Hook that locks the raised, tilted push handle of a floor robot. Datum: its pivot; x rearward, z up, mm.

- Pivot: 6 mm shoulder screw, with 3 mm between its head and the frame plate.
- Caught pin: hardened, 5 dia, seats at (63.5, −16), arriving from the rear. It must engage by itself.
- Load: the pin pushes rearward with 800 N, along the line from the pivot. The hook must not open under it.
- Fixed 3 mm stop pin: 38 from the pivot, 6° above that line. Turn allowed: 6° upward.
- Return spring: anchored 40.5 below the line, 22 along it; 30 mm long when fitted, about 7 N.
- Release: a finger pushes forward in a well above. The well's floor is at z 33; its slot runs from x 17.5 to 34.5 and is 4.2 wide.
- Damp. 3,000 a year, two in each robot.

The hook has to hold 800 N and still open to one finger. I make its face square to the line from the pivot, so the load passes through the pivot and has no lever to lift it.

It is a flat piece, laser cut from 2.5 mm stainless 420, which turns freely in the 3 mm gap. The metal above the pin is 12 mm deep. Bending and tension there add up to about 147 MPa. The pin's line contact is harsher, at about 2,100 MPa, and would dent soft steel, so the latch is hardened to 48 HRC.

The nose slopes at about 41°, and the arriving pin lifts it. At 6° the hook rises 6.9 mm; it needs 5 to clear the pin. A curved slot round the stop pin sets both ends of the turn. There is 0.15 mm of play at the hook, so it drops home reliably.

A lever 10 mm wide rises through the well's slot. A push of 4 to 6 N on it opens the latch against the spring.

The model, in CadQuery:

```python
"""Latch. The hook's face is square to the line from the pivot, so a push on the handle can't open it; the pin lifts it by the slope at its nose.

Drawn flat about the pivot, at half its thickness: x points to the seated pin, 14.1 degrees below the brief's x, y is upward across that line, and z runs through the sheet."""

import math
import cadquery as cq

PIVOT_X = 101
PIVOT_Z = 488
HANDLE_TILT = 29
DOWEL_D = 5
LOCK_R = 32
LATCH_AT = (22, 476)
LATCH_T = 2.5
LATCH_OPEN = 6
LATCH_PLAY = 0.15
LATCH_HALF, LATCH_LEVER, LATCH_STOP_R, LATCH_SPRING_U, LATCH_PIN_D = 9, (14, 24, 46), 38, 22, 3  # along and across the latch, from its pivot


def polar(radius, degrees):
    return cq.Vector(radius * math.cos(math.radians(degrees)), radius * math.sin(math.radians(degrees)))


def plate(points, thickness):
    """A plate, centred on XY, through (u, v, corner radius)."""
    body = cq.Workplane("XY").polyline([p[:2] for p in points]).close().extrude(thickness / 2, both=True)
    for u, v, r in points:
        body = body.edges("|Z").edges(cq.selectors.NearestToPointSelector((u, v, 0))).fillet(r)
    return body


LATCH_REACH = cq.Vector(PIVOT_X, PIVOT_Z) + polar(LOCK_R, 270 - HANDLE_TILT) - cq.Vector(*LATCH_AT)  # to the seated pin

pin, r, half, (front, rear, top) = LATCH_REACH.Length, DOWEL_D / 2, LATCH_HALF, LATCH_LEVER
face, throat, back, short = pin + r + LATCH_PLAY, r + 0.5, 15, math.degrees(LATCH_PLAY / LATCH_STOP_R)

body = plate([(-half, -half, 8), (48, -half, 4), (pin - 5, throat, 2), (face, throat, 1.5), (face, -r, 0.5), (pin + 5, -r, 1), (pin + 17, 8, 2), (pin + 10, back, 4),
              (rear, back, 4), (rear, top, 4.9), (front, top, 4.9), (front, half, 4), (-half, half, 8)], LATCH_T)

bore = cq.Workplane("XY").circle(3.1).extrude(LATCH_T, both=True)
spring_hole = cq.Workplane("XY").center(LATCH_SPRING_U, 4 - half).circle(1.25).extrude(LATCH_T, both=True)  # for the spring's hook

# the stop pin's slot, an arc about the pivot
start, end = short, LATCH_OPEN - short
middle = (start + end) / 2
slot_r = LATCH_PIN_D / 2 + LATCH_PLAY
inner, outer = LATCH_STOP_R - slot_r, LATCH_STOP_R + slot_r
first = polar(inner, start)
slot = (
    cq.Workplane("XY")
    .moveTo(first.x, first.y)
    .threePointArc(polar(inner, middle), polar(inner, end))
    .threePointArc(polar(LATCH_STOP_R, end) + polar(slot_r, end + 90), polar(outer, end))
    .threePointArc(polar(outer, middle), polar(outer, start))
    .threePointArc(polar(LATCH_STOP_R, start) + polar(slot_r, start - 90), first)
    .close()
    .extrude(LATCH_T, both=True)
)

result = body.cut(bore).cut(spring_hole).cut(slot)
```
